Where a spray gun's 3 mm needle leaves the back of the paint chamber, a seal must hold back paint under a 200 mm column while the needle slides 3.5 mm at every pull. The seal lies in a 7.25 mm bore, 9 mm deep from the head's rear face, whose floor is a 118° cone leading to a 3.4 mm needle hole. A screwed nut with a flat end and a 3.4 mm hole presses from behind; its end starts 6 mm inside the face and can advance about 2 mm as the seal wears. Lacquer and strong thinners rule out rubber. The yearly need is 30,000.

PTFE stands the thinners and slides on steel without oil. The piece is simple enough to turn, ream and part from rod.

PTFE does not spring back like rubber, so the shape has to make the squeeze. The nose is a 118° cone, like the floor of the bore. When the nut pushes, the floor wedges the nose inward on to the needle. The nose is cut off at 3.6 mm diameter, just wider than the needle hole.

Behind the nose is a 3 mm parallel length, 7.2 mm across, which slips into the bore with 0.05 mm of play. The bore is 3.05 mm, so the needle passes freely until the nut is tightened. Wear and cold flow are taken up by turning the nut further.

The part in CadQuery (millimetres):

```python
"""Packing. Z = 0 is where the bore's cone begins, 9 mm inside the head's rear face; Z points out towards the nut."""

from math import radians, tan
import cadquery as cq

GLAND_D = 7.25
PACK_L = 3
PACK_D, PACK_BORE = 7.2, 3.05  # its nose is wedged on to the needle by the gland's cone
PACK_OUT = [*((d, (d - GLAND_D) / 2 / tan(radians(59))) for d in (3.6, PACK_D)), (PACK_D, PACK_L)]

# Half the section, from the bore out
section = [
    (PACK_BORE / 2, PACK_OUT[0][1]),
    *[(d / 2, z) for d, z in PACK_OUT],
    (PACK_BORE / 2, PACK_L),
]

result = cq.Workplane("XZ").polyline(section).close().revolve(360, (0, 0), (0, 1))
```
